Between the two cheeks of a robot's column lies a saddle with a 68 mm service window. This part closes it. Measure from the knee, where the level rear of the saddle turns into a front slope that falls at 36°.
- Cheeks: 84 mm apart.
- The level seat ends at a shoulder 27.6 mm behind the knee. The slope runs out to the column's front edge, a 92 mm radius about an upright axis 12 mm ahead of the knee.
- M3 threads square to the slope, by distance down it and to the side: (56, ±28), (68, 0), (108, ±24).
- A rubber stop, 20 mm across, stands on the column 98 mm down the slope. It takes the arm's blows; this part must take none.
- The arm's hub, 55 mm in radius, turns about a point 32 mm ahead of the knee and 60 mm above it. Beyond the hub the arm's back widens. Behind the shoulder the column stands 2.5 mm above the level seat. A second stop is sunk in it 41 mm behind the knee and stands 1.5 mm proud. Leaned back onto this stop, the arm lies 4.1 mm above the level seat, both at the shoulder and 53 mm behind the knee.
- Indoors, white, 1,500 a year.

It carries no load, so it is a bent skin of PC-ABS, and 1,500 a year pays for an injection mould. The wall is 2.5 mm. The hub comes closest at the knee, where it passes at √(31² + 57.5²) - 55 = 10 mm. The arm's back comes nearer: leaned back onto its stop, it leaves 4.1 - 2.5 = 1.6 mm over the cover's rear edge. It leaves as much over the column 53 mm behind the knee. That spot lies 85 mm behind the arm's axis and the cover's edge only 59 mm, so as the stop gives, the arm strikes the column first. Over the cover's edge it has then sunk 1.6 × 59 / 85 = 1.1 mm, and 0.5 mm is left: the cover takes no blow. The stop, 73 mm behind the axis, has by then given 1.6 × 73 / 85 = 1.4 mm. Measure how far a full blow squeezes it, for beyond that metal meets metal.

The sheet follows the saddle and is trimmed to the column's front outline. It leaves 0.6 mm to each cheek and to the rear shoulder.

The screws stand square to a 36° slope. In a mould that opens upward their holes would take slides, so as drawn they are drilled in a jig afterwards: five of 3.4 mm for the screws and one of 23 mm for the rubber stop. That one leaves 1.5 mm all round, and the arm's blow goes straight into the column. A shallow round recess, 14 mm across, marks the level part.

A mould that opens square to the slope is the better choice: plain pins form all six holes, with neither slides nor jig. Only the recess's front wall would catch in it, so that wall must first lean 40° from upright instead of 14°.

The part in build123d (millimetres):

```python
"""A1 cover. x points forward and z up; the origin lies on the column's upright axis, so the knee is at x = -12, z = 285."""

import math
from bisect import bisect
from collections import namedtuple
from functools import cache
from itertools import accumulate
from build123d import *

X, Y, Z = Vector(1, 0, 0), Vector(0, 1, 0), Vector(0, 0, 1)
COVER_WALL = 2.5
STOCK = 1.5
PRINT = 20
DRAFT = 2
LEAD_IN = 0.5
PITCH = {2: 0.4, 2.5: 0.45, 3: 0.5, 4: 0.7, 5: 0.8, 6: 1, 8: 1.25, 10: 1.5}
CLEARANCE = {2.5: 2.9, 3: 3.4, 4: 4.5, 5: 5.5, 6: 6.6, 8: 9}
BUFFER_D = 20
A2_FRONT_BUFFER = 98
COLUMN_LOW = 191
COLUMN_GAP = 42
COLUMN_ROWS = [(COLUMN_LOW - 8, -92, 92, 92, 2), (210, -92, 92, 92, 2), (232, -90, 82, 91, 2.1), (254, -84, 63, 90, 2.5), (274, -77, 60, 89, 3), (298, -66, 69, 88, 3.5),
               (322, -55, 78, 88, 3.8), (345, -44, 80, 87, 4), (366, -33, 76, 86, 4), (383, -22, 64, 81, 4), (393, -9, 51, 71, 3.8), (398, 2, 40, 58, 3.5), (401, 13, 28, 34, 3)]
SADDLE_Z = 285
SADDLE_KNEE = -12
SADDLE_SLOPE = 36
SADDLE_COVER_END = -39
SADDLE_SLOPE_SCREWS = [(56, 28), (56, -28), (68, 0), (108, 24), (108, -24)]
SADDLE_RING = (-27, -16, 14, 0.5)  # a round recess in the cover: x, y, diameter and depth
COVER_GAP = 0.6
WRIST_GAP = 29


def facing(at, out, across=None):
    """The place whose z points along out."""
    return Plane(at, x_dir=across or (Y if abs(Vector(out).X) > 0.99 else X), z_dir=out).location


def spot(place, x=0, y=0, z=0):
    return (place * Pos(x, y, z)).position


def way(place, direction=Z):
    return spot(place, *direction) - place.position


def rod(d, at, out, length, end_d=None):
    plane = Plane(facing(at, out))
    return Solid.make_cone(d / 2, end_d / 2, length, plane) if end_d not in (None, d) else Solid.make_cylinder(d / 2, length, plane)


def side_wire(points, y, radius=0):
    wire = Wire.make_polygon([(x, y, z) for x, z in points])
    return Face(wire).fillet_2d(radius, wire.vertices()).outer_wire() if radius else wire


def slot_wire(length, radius, z):
    a, b, c, d = (Vector(x * length / 2, y * radius, z) for x, y in ((-1, -1), (1, -1), (1, 1), (-1, 1)))
    return Wire([Edge.make_line(a, b), Edge.make_tangent_arc(b, X, c), Edge.make_line(c, d), Edge.make_tangent_arc(d, -X, a)])


def prism(wire, along):
    return Solid.extrude(Face(wire), along)


def chamfered(points):
    """Corners (diameter, z) or (diameter, z, chamfer) as points (radius, z)."""
    corners, out = [Vector(p[0] / 2, p[1]) for p in points], []
    for k, (p, here) in enumerate(zip(points, corners)):
        near = (corners[k - 1], corners[(k + 1) % len(corners)])
        out += [here + (n - here).normalized() * p[2] for n in near] if len(p) > 2 else [here]
    return [(p.X, p.Y) for p in out]


def half_section(points):
    return Face(side_wire(chamfered(points), 0))


def link_section(x, y0, y1, half_width, n, bulge=0):
    """A link's outline across x. n: 2 an ellipse, 4 nearly square. Both halves lean in from the parting by the draft."""
    y, half, edges = (y0 + y1) / 2, (y1 - y0) / 2, []
    for high in (half_width, -half_width):
        lean = min(math.tan(math.radians(DRAFT)) * half_width * min(n - 2, 1), 0.6 * half)
        turns = [k * math.pi / 400 for k in range(401)]
        rise = [math.sin(t) ** (2 / n) if 0 < k < 400 else 0 for k, t in enumerate(turns)]
        fine = [Vector(x, y + (half - lean * r) * math.copysign(abs(math.cos(t)) ** (2 / n), math.cos(t)), high * r) for t, r in zip(turns, rise)]
        fine = [p - Y * (bulge * min(max((y - p.Y) / half, 0) ** 2, 1) * math.sin(math.pi / 2 * min(max(-p.Z, 0) / WRIST_GAP, 1)) ** 2) for p in fine]
        run = [0, *accumulate((b - a).length for a, b in zip(fine, fine[1:]))]
        spots = [(bisect(run, s := run[-1] * k / 12) - 1, s) for k in range(1, 12)]
        points = [fine[0], *(fine[i] + (fine[i + 1] - fine[i]) * ((s - run[i]) / (run[i + 1] - run[i])) for i, s in spots), fine[-1]]
        ways = [Vector(0, -lean, sign * high).normalized() * (run[-1] / 12) for sign in (1, -1)]
        edges.append(Edge.make_spline(points, ways, parameters=list(range(13)), scale=False))
    return Wire(edges)


def even(rows, count=22):
    """Rows at even steps, on curves through the given ones that never overshoot them."""
    steps = [math.hypot(b[0] - a[0], max(abs(v - u) for u, v in zip(a[1:4], b[1:4]))) for a, b in zip(rows, rows[1:])]
    rates = [[(v - u) / h for u, v in zip(a, b)] for a, b, h in zip(rows, rows[1:], steps)]
    slopes = [rates[0], *([2 * p * q / (p + q) if p * q > 0 else 0 for p, q in zip(a, b)] for a, b in zip(rates, rates[1:])), rates[-1]]
    out = []
    for i in range(count):
        s, k = i * sum(steps) / (count - 1), 0
        while k < len(steps) - 1 and s > steps[k]:
            s, k = s - steps[k], k + 1
        t, h = s / steps[k], steps[k]
        out.append([(1 + 2 * t) * (1 - t) ** 2 * a + t * (1 - t) ** 2 * h * p + t * t * (3 - 2 * t) * b + t * t * (t - 1) * h * q for a, b, p, q in zip(rows[k], rows[k + 1], slopes[k], slopes[k + 1])])
    return out


def link_body(rows, plane, wall=0, closed=-1, depth=55):
    """A smooth solid through the rows, or with wall the room inside it; closed names the row at the round end, which is depth long."""
    tip, inward, inner = rows[closed][0], 1 if closed == 0 else -1, []
    for x, y0, y1, half, *form in rows:
        ahead = max(1 - abs(x - tip) / depth, 0)
        aside = wall * math.sqrt(1 - ahead ** 2)
        inner.append((x + inward * wall * ahead, y0 + aside, y1 - aside, half - wall * half / max(r[3] for r in rows), *form))
    return Solid.make_loft([plane * link_section(*r) for r in even(inner)])


Cut = namedtuple("Cut", "kind name at out d depth through along", defaults=[None])


def feature(kind):
    return lambda name, at, out, d=0, depth=0, through=False: Cut(kind, name, Vector(at), Vector(out), d, depth, through)


faced, pocket, seat, spigot, stepped, back_faced, drilled, reamed, tapped = map(feature, ("face", "pocket", "seat", "spigot", "step", "back", "drill", "ream", "tap"))


def drill_depth(cut):
    """How deep the drill's full diameter goes."""
    return cut.depth + (0 if cut.through else {"tap": 1.5 * PITCH.get(cut.d, 1) + 0.25, "ream": 1}.get(cut.kind, 0))


def drill_size(cut):
    return round(cut.d - {"tap": PITCH.get(cut.d, 1), "ream": 0.2}.get(cut.kind, 0), 2)


def removed(cut):
    """The material that a feature takes away."""
    d, h = cut.d, cut.depth
    if cut.kind == "notch":
        return facing(cut.at, cut.out, cut.along) * Solid.make_loft([slot_wire(cut.along.length, share * d / 2, share * h) for share in (0.01, 1)], ruled=True)
    if cut.kind in ("drill", "ream", "tap"):
        small, deep = drill_size(cut), drill_depth(cut)
        end = [(0, -h)] if cut.through else [(small, -h), (small, -deep)] * (small < d) + [(0, -deep - 0.3 * small)]
        profile = [(0, STOCK), (d, STOCK), (d, -h), *end]
    else:
        profile = {"face": [(0, 0), (d, 0), (d, PRINT), (0, PRINT)], "pocket": [(0, 0), (d, 0), (d, h), (0, h)], "back": [(0, 0), (d, 0), (d, -h), (0, -h)],
                   "seat": [(0, 0), (d, 0), (d, h - LEAD_IN), (d + 2 * LEAD_IN, h), (0, h)], "step": [(d, 0), (d + 40, 0), (d + 40, h + 1), (d, h + 1)],
                   "spigot": [(d, 0), (d + 40, 0), (d + 40, h + 1), (d - 4, h + 1), (d, h - 1)]}[cut.kind]
    return facing(cut.at, cut.out) * Solid.revolve(half_section(profile), 360, Axis.Z)


@cache
def column_skin(wall=0):
    return link_body(COLUMN_ROWS, Plane((0, 0, 0), x_dir=Z, z_dir=Y), wall)


def above_saddle(lift, y0, y1):
    """All that lies over the column's saddle, raised by lift."""
    slope = math.radians(SADDLE_SLOPE)
    x, z = SADDLE_KNEE + lift * math.tan(slope / 2), SADDLE_Z + lift
    return prism(side_wire([(-100, z), (x, z), (100, z - (100 - x) * math.tan(slope)), (100, 420), (-100, 420)], y0), Y * (y1 - y0))


SLOPE = Pos(SADDLE_KNEE, 0, SADDLE_Z) * Rot(0, SADDLE_SLOPE, 0)
SADDLE_SCREWS = [SLOPE * Pos(*p) for p in SADDLE_SLOPE_SCREWS]


def a1_cover_cuts():
    return [drilled("screws and buffer", spot(p, z=COVER_WALL), way(p), d, COVER_WALL + 1, True) for p, d in [*((p, CLEARANCE[3]) for p in SADDLE_SCREWS), (SLOPE * Pos(A2_FRONT_BUFFER, 0), BUFFER_D + 3)]]


holes = True

half, (x, y, d, depth) = COLUMN_GAP - COVER_GAP, SADDLE_RING
with BuildPart() as cover:
    add(above_saddle(0, -half, half))
    add(above_saddle(COVER_WALL, -COLUMN_GAP, COLUMN_GAP), mode=Mode.SUBTRACT)
    add(column_skin(), mode=Mode.INTERSECT)
    split(bisect_by=Plane.YZ.offset(SADDLE_COVER_END))
    add(rod(d, (x, y, SADDLE_Z + COVER_WALL - depth), Z, 2 * depth, d + depth), mode=Mode.SUBTRACT)
    if holes:
        add([removed(cut) for cut in a1_cover_cuts()], mode=Mode.SUBTRACT)

result = cover.part
```
